A servo motor's cable elbows are aimed by hand. This part holds one elbow on the rear housing, lets it swivel and stops it. Heights are above the housing's pad, on the swivel axis.

- Pad: flat, 25.6 mm square, with an 18 mm pocket and four M2.5 threads on a 19.8 mm square. A 21 × 1 mm O-ring seals it.
- Elbow neck: 16 mm, with a 1.5 mm O-ring in a 13.8 mm groove from 2.2 to 4.2 mm. Above 5.4 mm it is 17 mm wide.
- Snap ring on the neck: 18.6 mm outside, top at 1.35 mm. It opens to 19.5 mm as the neck enters from above.
- Elbow underside: at 7.5 mm, sweeping over the whole part.
- Stop lug on the elbow: 20° wide, 10 mm radius, from 5.4 mm up.
- Travel: 200°, its middle square to one side of the pad.
- Load: 150 N up or down, 34.5 mm from the axis.
- IP65; 20,000 a year.

The part must seal twice, hold the elbow down and limit its turn, all within 7.5 mm of height. Die-cast zinc forms the stop, the screw seats and the face groove directly. Only the fits round the neck are turned.

The bore is 16.1 mm, so the neck's O-ring has 1.15 mm of room and is squeezed by 23%. A cone above the bore opens to 17.2 mm and gathers the ring as the elbow goes in. The groove underneath is 0.8 mm deep, which squeezes the 1 mm cord by 20%. The screws lie outside it and need no seals.

Below the bore, a 19.8 mm recess lets the snap ring open, then spring back under a shoulder. If an upward load tips the elbow on the base's rim, the ring pulls with about 150 × (34.5 + 11.2) / 11.2 = 610 N. Spread over about 65 mm² of shoulder, that is 9 MPa.

The stop pocket spans 220°: 200° of travel plus the lug. The corner seats are 4.4 mm high, so 2.1 mm screw heads stay 1 mm below the elbow.

The model, in CadQuery:

```python
"""Connector base."""

import cadquery as cq

CORD_DEPTH = 0.8
CORD_WIDTH = 1.4
BASE, BASE_R, BASE_T, BASE_SCREWS, BASE_SEAT, BASE_H = 25.5, 3, 5.2, 19.8, 4.4, 7.5
NECK_D = 16
NECK_PLAY = 0.1
RING_GROOVE = (7.55, -0.15, 1.35)
SNAP_W = 1.75
SWIVEL, LUG, LUG_R, LUG_H = (-10, 190), 20, 10, 2.2  # stop lug


def corners(x, y):
    return [(x, y), (-x, y), (-x, -y), (x, -y)]


BASE_HOLES = corners(BASE_SCREWS / 2, BASE_SCREWS / 2)
SNAP_ROOM = NECK_D / 2 + SNAP_W + 0.15
BASE_BORE = [(SNAP_ROOM, 0), (SNAP_ROOM, RING_GROOVE[2]), ((NECK_D + NECK_PLAY) / 2, RING_GROOVE[2]), ((NECK_D + NECK_PLAY) / 2, BASE_H - LUG_H - 0.8),
             (NECK_D / 2 + 0.6, BASE_H - LUG_H), (NECK_D / 2 + 0.6, BASE_H)]
BASE_SEAL_R = 10.5


def spun(outline, angle=360):
    """An outline of (radius, z) turned about z."""
    return cq.Workplane("XZ").polyline(outline).close().revolve(angle, (0, 0), (0, 1))


def filled(outline):
    """The same, closed along the axis."""
    return spun([(0, outline[0][1]), *outline, (0, outline[-1][1])])


def ring(bore, d, z0, z1):
    return spun([(bore / 2, z0), (d / 2, z0), (d / 2, z1), (bore / 2, z1)])


def stop_sector(r, angle, z0, z1):
    """A sector about z, centred on +x."""
    sector = spun([(0, z0), (r, z0), (r, z1), (0, z1)], angle)
    return sector.rotate((0, 0, 0), (0, 0, 1), -angle / 2)


def rounded_square(size, r):
    return cq.Sketch().rect(size, size).vertices().fillet(r)


def base_casting():
    part = (
        cq.Workplane("XY")
        .placeSketch(rounded_square(BASE, BASE_R))
        .extrude(BASE_T, taper=1.5)
        .union(filled([(12.2, BASE_T), (11.2, BASE_H)]))
    )
    seat = (
        cq.Workplane("XY", origin=(0, 0, BASE_SEAT))
        .placeSketch(rounded_square(10, 2.6))
        .extrude(4, taper=-3.5)
    )
    for x, y in corners(BASE_SCREWS / 2 + 2.4, BASE_SCREWS / 2 + 2.4):
        part = part.cut(seat.translate((x, y, 0)))
    screw_hole = filled([(1.35, 0), (1.57, BASE_SEAT)])
    for x, y in BASE_HOLES:
        part = part.cut(screw_hole.translate((x, y, 0)))
    return (
        part
        .cut(ring(2 * BASE_SEAL_R, 2 * (BASE_SEAL_R + CORD_WIDTH), 0, CORD_DEPTH))
        .cut(stop_sector(LUG_R + 0.2, SWIVEL[1] - SWIVEL[0] + LUG, BASE_H - LUG_H, BASE_H))
    )


result = base_casting().cut(filled(BASE_BORE))
```
